Oil and coolant must not creep under the connector block on top of a servo motor, where the leads enter the housing. With the block's centre as datum, x across and y along the motor, the block's foot is 40 mm square and the housing's flat is 38.6 mm wide in x; inside the joint lie a 9 mm lead hole at y = 6, a 9 mm earthing pad at y = -4.5, a 4 mm pin hole at y = -12, and two M4 screws at x = ±11, each with a washer 9 mm across and 0.8 mm thick that holds block and housing apart. The seal works at up to 100 °C, and one goes into each of 10,000 motors a year.

A flat joint with a fixed gap needs only a flat gasket. NBR resists oil and coolant, and a steel-rule die cuts it cheaply from sheet. The sheet is 1 mm thick; the washers stop the joint at 0.8 mm, so it is nominally squeezed by 20 %, however hard the screws are tightened. But standard M4 washers may be anything from 0.7 to 0.9 mm thick, and a 0.9 mm sheet beside 0.9 mm washers is not squeezed at all and can leak. The sheet must therefore be ordered as 1 ± 0.1 mm, and the washers taken from batches gauged at 0.7 to 0.8 mm. With the block down on its washers, the squeeze then lies between 0.1 / 0.9 = 11 % and 0.4 / 1.1 = 36 %.

As drawn, the screws can't bring it down that far. The gasket's four corners are each about 14 x 15 mm, and rubber so wide and thin can hardly bulge: in NBR of 60 Shore A, 20 % takes about 18 MPa, which over 840 mm² is 15 kN, while two M4 screws give about 8 kN. The opening must become a single square of 31.8 mm, which leaves a frame 4.1 mm wide all round and the washers their room. That frame needs about 3 kN at 20 % and 6 kN at 36 %.

The outside is 40 mm square with 3 mm corners, to match the block's foot. One opening serves everything inside: a 12 x 30 mm window round the lead hole, earthing pad and pin hole, crossed by a slot 9.8 mm wide that gives each washer 0.4 mm of room. With no separate holes there are no thin bridges to tear.

The narrowest land is beyond the washers. There 20 − 15.9 = 4.1 mm of rubber remains, of which the housing's flat supports about 3.4 mm.

CAD program (FreeCAD, mm):

```python
"""Block gasket."""

import FreeCAD as App
import Part
from FreeCAD import Vector

SEAT_W = 41
SEAT_R = 2
BLOCK_WINDOW = (13, 28)
BLOCK_SCREW_X = 11
GASKET_T, GASKET_FITTED = 1, 0.8
STOP_WASHER = (4.3, 9, GASKET_FITTED)  # ISO 7089 M4; two lie in the block's gasket and set its squeeze


def rounded_plate(width, depth, radius):
    """A plate of the gasket's thickness, centred on the origin, with rounded corners."""
    plate = Part.makeBox(width, depth, GASKET_T, Vector(-width / 2, -depth / 2, 0))
    corners = [e for e in plate.Edges if e.BoundBox.ZLength > GASKET_T / 2]
    return plate.makeFillet(radius, corners)


gasket = rounded_plate(SEAT_W - 1, SEAT_W - 1, SEAT_R + 1)
window = rounded_plate(BLOCK_WINDOW[0] - 1, BLOCK_WINDOW[1] + 2, 3)

x = BLOCK_SCREW_X
r = (STOP_WASHER[1] + 0.8) / 2
outline = Part.Wire([
    Part.LineSegment(Vector(-x, -r, 0), Vector(x, -r, 0)).toShape(),
    Part.Arc(Vector(x, -r, 0), Vector(x + r, 0, 0), Vector(x, r, 0)).toShape(),
    Part.LineSegment(Vector(x, r, 0), Vector(-x, r, 0)).toShape(),
    Part.Arc(Vector(-x, r, 0), Vector(-x - r, 0, 0), Vector(-x, -r, 0)).toShape(),
])
slot = Part.Face(outline).extrude(Vector(0, 0, GASKET_T))

result = gasket.cut(window).cut(slot).removeSplitter()
Part.show(result)
```
